A rubber track is driven by two toothed wheels on one shaft. This is the outer one.

Datum: z outward from the wheel's inner face.

- Shaft of 25 with two opposite keys, 8 × 7 × 25, standing 3 proud, at 0 and 180°. The inner wheel on it has a dog at 0°, and the track's lugs stand in pairs, one for each wheel. Rings on the shaft clamp the wheel between z = 0 and 26.
- The belt's inner face runs at a radius of 80. Its lugs are 60.9 apart, measured 7.3 further out. Each is 20 high, 28 long at the root and 3 at the tip, and lies within z = -2 to 15.
- Three guide plates, 160 outside, 119 bore and 8 thick, are screwed on from z = 18 with M6 screws at a radius of 71, at 40, 80, 160, 200, 280 and 320°.
- With those off, the track must slide away outward while the wheel stays on its shaft.
- Peak torque 58 N m, both ways.
- Mud and gravel get in.
- 300 a year.

The pitch fixes the tooth count: 2π × 87.3 / 60.9 = 9. Each of the nine dogs has flanks at the lug's own slope of 32 degrees, with 0.5 of play a side. Further in, the pockets are 22 wide and reach a radius of 57, which leaves 3 under the lug's tip.

The pockets go right through the wheel, so the lugs can leave sideways. From z = 18 the blank steps down to 118.8 diameter, which centres the guide plates. Six of the nine dogs are tapped M6 for them.

I turn the wheel from aluminium 6061-T6, mill the pockets and broach two keyways. At 58 N m each key presses with 2320 N on 25 × 3 mm, or 31 MPa. The wheel also goes on its keys turned by 180°, and with nine dogs it then stands half a pitch out: its dogs must be lined up with the inner wheel's before the track goes on. A recess 18 deep between hub and dogs leaves a web of 8, and six holes of 16 in it let mud out.

The part in FreeCAD (millimetres):

```python
"""Outer sprocket. Its pockets go right through, so that the track slides off once the rim is taken away."""

import math

import FreeCAD as App
import Part
from FreeCAD import Vector


def polar(radius, angle, centre=(0, 0)):
    return centre[0] + radius * math.cos(math.radians(angle)), centre[1] + radius * math.sin(math.radians(angle))


def turned(point, angle, centre=(0, 0)):
    """A point given about centre, in axes that are turned by angle."""
    return polar(point[1], angle + 90, polar(point[0], angle, centre))


GUIDE_H = 20
GUIDE_ROOT, GUIDE_TIP = 28, 3  # along the track: flanks of 32 degrees roll in and out between the sprocket's dogs
SPROCKET_D = 160
DISC_IN = 45
DOGS, DOG_PLAY, DOG_BLEND, DOG_CORNER = 9, 0.5, 12, 1.5  # a dog's flank lies parallel to the lug's, across the lug's width
POCKET_FLOOR, POCKET_W, POCKET_CORNER = 57, 22, 9  # between two dogs; the lug's tip swings in and out in it
SPROCKET_IN, SPROCKET_WEB, SPROCKET_BOSS, SPROCKET_RECESS = 27, 8, 46, 94
SPROCKET_W = DISC_IN - SPROCKET_IN + SPROCKET_WEB
MUD_HOLE, MUD_HOLES = 16, [polar(35, 30 + 60 * k) for k in range(6)]
SEGMENTS = 3
SEGMENT_BORE = 119
SEGMENT_SCREWS = [polar(71, s * 360 / DOGS) for s in (-1, 1)]
SEGMENT_TURNS = [360 * k / SEGMENTS for k in range(SEGMENTS)]
SHAFT_D = 25
KEY_W = 8
KEYWAY_TO = 15.8
KEY_TURNS = (0, 180)


def rounded(points):
    """A polygon; the third figure of a point is the radius of that corner."""
    corners = [Vector(x, y, 0) for x, y, r in points]
    arcs = []
    for k, corner in enumerate(corners):
        r = points[k][2]
        back = (corners[k - 1] - corner).normalize()
        ahead = (corners[(k + 1) % len(corners)] - corner).normalize()
        half = back.getAngle(ahead) / 2
        reach = r / math.tan(half)
        middle = corner + (back + ahead).normalize() * (r / math.sin(half) - r)
        arcs.append((corner + back * reach, middle, corner + ahead * reach))
    edges = []
    for k, (start, middle, end) in enumerate(arcs):
        edges.append(Part.Arc(start, middle, end).toShape())
        edges.append(Part.LineSegment(end, arcs[(k + 1) % len(arcs)][0]).toShape())
    return Part.Face(Part.Wire(edges))


def revolved(profile):
    """The body of a profile of (radius, height) points about Z."""
    points = [Vector(r, 0, z) for r, z in profile]
    face = Part.Face(Part.makePolygon(points + points[:1]))
    return face.revolve(Vector(0, 0, 0), Vector(0, 0, 1), 360)


def bush_profile(outside, bore, length, lead=0.3):
    r, b = outside / 2, bore / 2
    return [(b + lead, 0), (r - lead, 0), (r, lead), (r, length - lead), (r - lead, length), (b + lead, length), (b, length - lead), (b, lead)]


DOG_H, SPROCKET_R, SEGMENT_SEAT = DISC_IN - SPROCKET_IN, SPROCKET_D / 2, SEGMENT_BORE / 2 - 0.1
SPROCKET_BLANK = bush_profile(SPROCKET_D, SHAFT_D, SPROCKET_W, 0.8)
OUTER_BLANK = [*SPROCKET_BLANK[:3], (SPROCKET_R, DOG_H - 0.3), (SPROCKET_R - 0.3, DOG_H), (SEGMENT_SEAT, DOG_H), (SEGMENT_SEAT, SPROCKET_W - 0.5), (SEGMENT_SEAT - 0.5, SPROCKET_W), *SPROCKET_BLANK[5:]]
RIM_SCREWS = [turned(q, turn) for turn in SEGMENT_TURNS for q in SEGMENT_SCREWS]


def sprocket_pocket():
    """The room for a lug between the first two dogs. Its mouth has the lug's slope; below that it is wider than the lug."""
    slope = (GUIDE_ROOT - GUIDE_TIP) / 2 / GUIDE_H
    root, mouth = GUIDE_ROOT / 2 + DOG_PLAY, SPROCKET_R - 1.1
    knee, lip = SPROCKET_R - (root - POCKET_W / 2) / slope, root - (SPROCKET_R - mouth) * slope
    half = [(POCKET_FLOOR, POCKET_W / 2, POCKET_CORNER), (knee, POCKET_W / 2, DOG_BLEND), (mouth, lip, DOG_CORNER), (mouth - 1.5, lip + 13, POCKET_CORNER), (mouth + 20, lip + 13, POCKET_CORNER)]
    return rounded([(*turned((u, v), 180 / DOGS), r) for u, v, r in [(u, -v, r) for u, v, r in half] + half[::-1]])


def sprocket_half(blank, deep):
    origin, axis = Vector(0, 0, 0), Vector(0, 0, 1)
    recess = Part.makeCylinder(SPROCKET_RECESS / 2, DOG_H).cut(Part.makeCylinder(SPROCKET_BOSS / 2, DOG_H))
    body = revolved(blank).cut(recess)
    pocket = sprocket_pocket().extrude(Vector(0, 0, deep))
    body = body.cut([pocket.rotated(origin, axis, 360 * k / DOGS) for k in range(DOGS)])
    body = body.cut([Part.makeCylinder(MUD_HOLE / 2, SPROCKET_WEB, Vector(x, y, DOG_H)) for x, y in MUD_HOLES])
    keyway = Part.makeBox(KEYWAY_TO, KEY_W, SPROCKET_W, Vector(0, -KEY_W / 2, 0))
    for turn in KEY_TURNS:
        body = body.cut(keyway.rotated(origin, axis, turn))
    return body


sprocket = sprocket_half(OUTER_BLANK, SPROCKET_W)
screws = [Part.makeCylinder(3, DOG_H, Vector(x, y, 0)) for x, y in RIM_SCREWS]  # M6

result = sprocket.cut(screws).removeSplitter()
Part.show(result)
```
